Each end of a small air cylinder needs a cap that mounts it, guides its rod and admits air. Datum: mounting shoulder; inward is negative.

- Bracket: 4 mm plate, 22 mm hole, 7 mm thick M22 x 1.5 nut. A spanner holds the cap.
- Radial G1/8 port at -8 mm: 7.4 mm full thread, 15 mm sealing face. Flow 330 cm³/s.
- Barrel: 25 mm bore, 26.5 mm outside, ends at -16 mm. Its rolled bead, 1.5 mm radius, reaches 0.8 mm inside the bore at -18.5 mm.
- O-ring: 22.5 x 1.5 mm.
- Rod: 10 mm; bush 10 x 12 x 10 mm; lip seal 10 x 14 mm in a 4 mm groove.
- Bumper: 21 mm across, 3.5 mm thick, striking face at -27.8 mm; its 22.2 mm barb starts 2.6 mm behind that face.
- 1.5 MPa proof; 1.5 kN blows.
- Width: 38 mm maximum.
- No face-grooving tool.
- 20,000 a year.

Nearly every interface is round and coaxial, so the cap is turned from 6061-T6 bar in two chuckings, then milled and anodised.

The nose is 14 mm long: plate and nut take 11 mm. A 21.9 mm pilot centres it in the bracket. The 31 mm head has flats 27 mm apart for the spanner.

The bush is pressed in from inside against a shoulder, with the lip seal in front of it. Behind the bush a 12.2 mm bore leaves 38.4 mm² round the rod for air. The port face is 13.5 mm from the axis, so 7.4 mm of thread ends exactly at this bore, and the port is tapped through. On a 30 mm round head the sealing face is only 13.1 mm wide crosswise, 1.9 mm short of the 15 mm asked. Cutting it deeper would shorten the thread. So the head is 31 mm across: at the port face it is 15.2 mm wide, which leaves room for the full 15 mm and keeps within the 38 mm width.

The bumper's recess is open to the bore, so a boring tool can cut it and its 22.5 mm undercut. The O-ring groove leaves 1.2 mm for the 1.5 mm cord, a 20% squeeze.

CAD program (OpenSCAD, mm):

```openscad
/* End cap. Origin on the mounting shoulder, nose toward +Z, port toward +X. Both ends take the same cap. */

$fn = 96;
eps = 0.01;

BORE = 25;
LEAD_IN = 0.3;
FIT_LEAD = [0.35, 1];  // lead-in of the spigot: radial, axial; the bush seat takes only the axial one
BEAD_AT = 2.5;  // middle of the barrel's bead, from the head's inner face
BEAD_R = 1.5;  // half-round groove in the spigot
BEAD_DEPTH = 0.8;
CAP_D = 31;  // wide enough for the port's full sealing face
CAP_L = 16;
CAP_CHAMFER = 1;
CAP_AF = 27;  // spanner flats and the angle at which they run out
CAP_FLAT_L = 8;
CAP_RUNOUT = 30;
CAP_RUNOUT_R = 3.5;  // cutter's radius at the foot of the run-out
NOSE_D = 22;
NOSE_L = 14;
NOSE_CHAMFER = 1.2;
PILOT_D = 21.9;  // centres the cylinder in its bracket
PILOT_L = 1;
NOSE_RELIEF_D = 19.7;  // thread relief, inside the bracket's plate
NOSE_RELIEF_L = 3;
SPIGOT_D = 24.95;
SPIGOT_L = 10.3;
MOUTH_D = 12;  // room for the wiper lip
MOUTH_L = 1.5;
GLAND_D = 14;
GLAND_L = 4;
THROAT_D = 10.5;  // shoulder between seal and bush
THROAT_L = 1.5;
BUSH_D = 12;
BUSH_L = 10;
AIRWAY_D = 12.2;  // ring gap round the rod from port to chamber
PORT_AT = 8;
PORT_D = 9.728;
PORT_FACE_D = 15;
PORT_THREAD_L = 7.4;
PORT_SINK_D = 10;
PORT_DEPTH = 10;  // tapped right through into the airway, as a tap would not finish the thread above a floor
CORD = 1.5;
O_GROOVE_W = 2;
O_GAP = 1.2;
CAP_RING_AT = 6;
BUMPER_T = 3.5;
BUMPER_PROUD = 1.5;
BUMPER_SEAT_D = 21.2;  // recess open to the bore, as the lathe has no face-grooving tool
BUMPER_GROOVE_D = 22.5;
BUMPER_GROOVE_W = 1.1;
BEAD_CENTRE = BORE / 2 - BEAD_DEPTH + BEAD_R;
CAP_END = -CAP_L - SPIGOT_L;
GLAND_TOP = NOSE_L - MOUTH_L;
BUSH_TOP = GLAND_TOP - GLAND_L - THROAT_L;
BUMPER_FLOOR = CAP_END + BUMPER_T - BUMPER_PROUD;
PORT_FACE = AIRWAY_D / 2 + PORT_THREAD_L;  // over the axis
CAP_GROOVE_D = BORE - 2 * O_GAP;

// Outline of an outside thread from its tip to the end of its relief.
function threaded_end(tip, length, d, tip_chamfer, relief_d, relief_l) =
    let (r = d / 2, neck = relief_d / 2, root = tip - length)
    [[r - tip_chamfer, tip], [r, tip - tip_chamfer], [r, root + relief_l],
     [neck, root + relief_l - r + neck], [neck, root]];

// Nose, head and spigot
module body_section() {
    polygon(concat(
        [[0, NOSE_L]],
        threaded_end(NOSE_L, NOSE_L - PILOT_L, NOSE_D, NOSE_CHAMFER, NOSE_RELIEF_D, NOSE_RELIEF_L),
        [
            [PILOT_D / 2, PILOT_L],
            [PILOT_D / 2, 0],
            [CAP_D / 2 - CAP_CHAMFER, 0],
            [CAP_D / 2, -CAP_CHAMFER],
            [CAP_D / 2, -CAP_L + CAP_CHAMFER],
            [CAP_D / 2 - CAP_CHAMFER, -CAP_L],
            [SPIGOT_D / 2, -CAP_L],
            [SPIGOT_D / 2, CAP_END + FIT_LEAD[1]],
            [SPIGOT_D / 2 - FIT_LEAD[0], CAP_END],
            [0, CAP_END]
        ]));
}

module bore_section() {
    polygon([
        // Rod bore: throat, wiper mouth, bush seat and airway
        [-eps, NOSE_L + eps],
        [MOUTH_D / 2 + LEAD_IN + eps, NOSE_L + eps],
        [MOUTH_D / 2, NOSE_L - LEAD_IN],
        [MOUTH_D / 2, GLAND_TOP],
        [GLAND_D / 2, GLAND_TOP],
        [GLAND_D / 2, GLAND_TOP - GLAND_L],
        [THROAT_D / 2, GLAND_TOP - GLAND_L],
        [THROAT_D / 2, BUSH_TOP],
        [BUSH_D / 2, BUSH_TOP],
        [BUSH_D / 2, BUSH_TOP - BUSH_L],
        [AIRWAY_D / 2, BUSH_TOP - BUSH_L - FIT_LEAD[1]],
        [AIRWAY_D / 2, BUMPER_FLOOR + LEAD_IN],
        [AIRWAY_D / 2 + LEAD_IN, BUMPER_FLOOR],
        // Undercut recess for the bumper
        [BUMPER_GROOVE_D / 2, BUMPER_FLOOR],
        [BUMPER_GROOVE_D / 2, BUMPER_FLOOR - BUMPER_GROOVE_W],
        [BUMPER_SEAT_D / 2, BUMPER_FLOOR - BUMPER_GROOVE_W],
        [BUMPER_SEAT_D / 2, CAP_END + LEAD_IN],
        [BUMPER_SEAT_D / 2 + LEAD_IN + eps, CAP_END - eps],
        [-eps, CAP_END - eps]
    ]);
}

// Grooves for the barrel's bead and the O-ring
module groove_section() {
    translate([BEAD_CENTRE, -CAP_L - BEAD_AT])
        circle(BEAD_R);
    translate([CAP_GROOVE_D / 2, -CAP_L - CAP_RING_AT - O_GROOVE_W / 2])
        square([CORD, O_GROOVE_W]);
}

// Spanner flats
module flats() {
    over = CAP_D - CAP_AF;
    foot = [CAP_AF / 2 + CAP_RUNOUT_R, -CAP_FLAT_L + CAP_RUNOUT_R * tan(CAP_RUNOUT / 2)];
    steps = 12;
    for (side = [0, 1])
        mirror([0, side, 0])
            rotate([90, 0, 90])
                linear_extrude(CAP_D, center = true)
                    polygon(concat(
                        [[CAP_AF / 2, eps]],
                        [for (i = [0:steps])
                            let (a = 180 + CAP_RUNOUT * i / steps)
                            foot + CAP_RUNOUT_R * [cos(a), sin(a)]],
                        [[CAP_AF / 2 + over, -CAP_FLAT_L - over / tan(CAP_RUNOUT)],
                         [CAP_AF / 2 + over, eps]]));
}

// G1/8 port with its sealing face, open into the airway
module port() {
    translate([PORT_FACE, 0, -PORT_AT])
        rotate([0, 90, 0])
            rotate_extrude()
                polygon([
                    [0, -PORT_DEPTH],
                    [PORT_D / 2, -PORT_DEPTH],
                    [PORT_D / 2, -(PORT_SINK_D - PORT_D) / 2],
                    [PORT_SINK_D / 2, 0],
                    [PORT_FACE_D / 2, 0],
                    [PORT_FACE_D / 2, CAP_D / 2],
                    [0, CAP_D / 2]
                ]);
}

difference() {
    rotate_extrude()
        difference() {
            body_section();
            bore_section();
            groove_section();
        }
    flats();
    port();
}
```
